The upper half of a robot's telescopic drive shaft starts at a universal joint and goes on as two parallel 12 mm steel rods with 8 mm bores, 38 mm apart, and one piece has to join them. A slider holds the rods' far ends just as firmly, 494 mm further on. The end of the joint's hub is the datum: its 12 mm bore is 12 mm deep, with a 4 mm cross pin halfway along it, in line with the two rods, while the rods begin 2 mm on the other side and are cross-drilled 4 mm, 8 mm from their ends and square to the plane they share. The drive above the joint gives 6 N m steadily and 18 N m at peak in both directions; the joint bends by up to 42 degrees, and so passes on up to 6 / cos 42° = 8 N m and 18 / cos 42° = 24 N m. The piece hangs over food with splashes about, and must hold the rods parallel; 150 a year.

Both rods must stay parallel and never work loose under reversing torque, so they are shrunk in and pinned. That calls for a stiff, strong body: 42CrMo4, nickel plated against splashes.

The body is a 58 × 20 mm slot shape, 18 mm thick, milled from the solid. Its rod holes are 11.97 mm, for a 0.03 mm shrink fit, and 16 mm deep. They leave 4 mm of wall at the sides and a 2 mm floor that sets the rods' depth. As both ends of the rods are held fast, they pass the torque almost wholly by twisting: at 24 N m each takes about 12 N m, and pushes sideways with only some 14 N. The 4 mm pin alone would hold that twist, with 12 / 0.012 = 1000 N on each side of the rod, where it can take 5.6 kN.

The stub for the joint is turned from the same piece, so no extra fastening lies in the torque's path. It is ground to 12.02 mm for a press fit, and its pin hole is 6 mm from the body. At that hole the peak of 24 N m gives about 100 MPa in shear. A quarter of a turn on, the bent joint bends the stub with 18 × sin 42° = 12 N m, which gives about 160 MPa there. Both are well within this steel.

The model, in CadQuery:

```python
"""Cross head."""

import cadquery as cq

EDGE = 0.5
JOINT_L = 24
JOINT_BORE = 12
JOINT_PIN_AT = 18
SPRING_PIN = (4, 20)
CROSS_HEAD_W = 20
CROSS_HEAD_T = 18
GUIDE_D = 12
GUIDE_SPAN = 38
CROSS_HEAD_SEAT = 16
GUIDE_PRESS = 0.03
STUB_PRESS = 0.02  # interference of the stub in the joint's hub

ROD_SPOTS = [(GUIDE_SPAN / 2, 0), (-GUIDE_SPAN / 2, 0)]

stub = (
    cq.Workplane("XY")
    .circle((JOINT_BORE + STUB_PRESS) / 2)
    .extrude(JOINT_BORE - JOINT_L)
    .faces("<Z")
    .edges()
    .chamfer(EDGE)
)

fork_pin = (
    cq.Workplane("YZ")
    .center(0, JOINT_PIN_AT - JOINT_L)
    .circle(SPRING_PIN[0] / 2)
    .extrude(JOINT_BORE, both=True)
)

rod_pins = (
    cq.Workplane("XZ")
    .pushPoints([(x, CROSS_HEAD_T - CROSS_HEAD_SEAT / 2) for x, _ in ROD_SPOTS])
    .circle(SPRING_PIN[0] / 2)
    .extrude(CROSS_HEAD_W, both=True)
)

head = (
    cq.Workplane("XY")
    .slot2D(GUIDE_SPAN + CROSS_HEAD_W, CROSS_HEAD_W)
    .extrude(CROSS_HEAD_T)
    .faces(">Z")
    .workplane(origin=(0, 0, CROSS_HEAD_T))
    .pushPoints(ROD_SPOTS)
    .hole(GUIDE_D - GUIDE_PRESS, CROSS_HEAD_SEAT)
    .faces(">Z")
    .edges()
    .chamfer(EDGE)
    .union(stub)
    .cut(fork_pin)
    .cut(rod_pins)
)

result = head
```
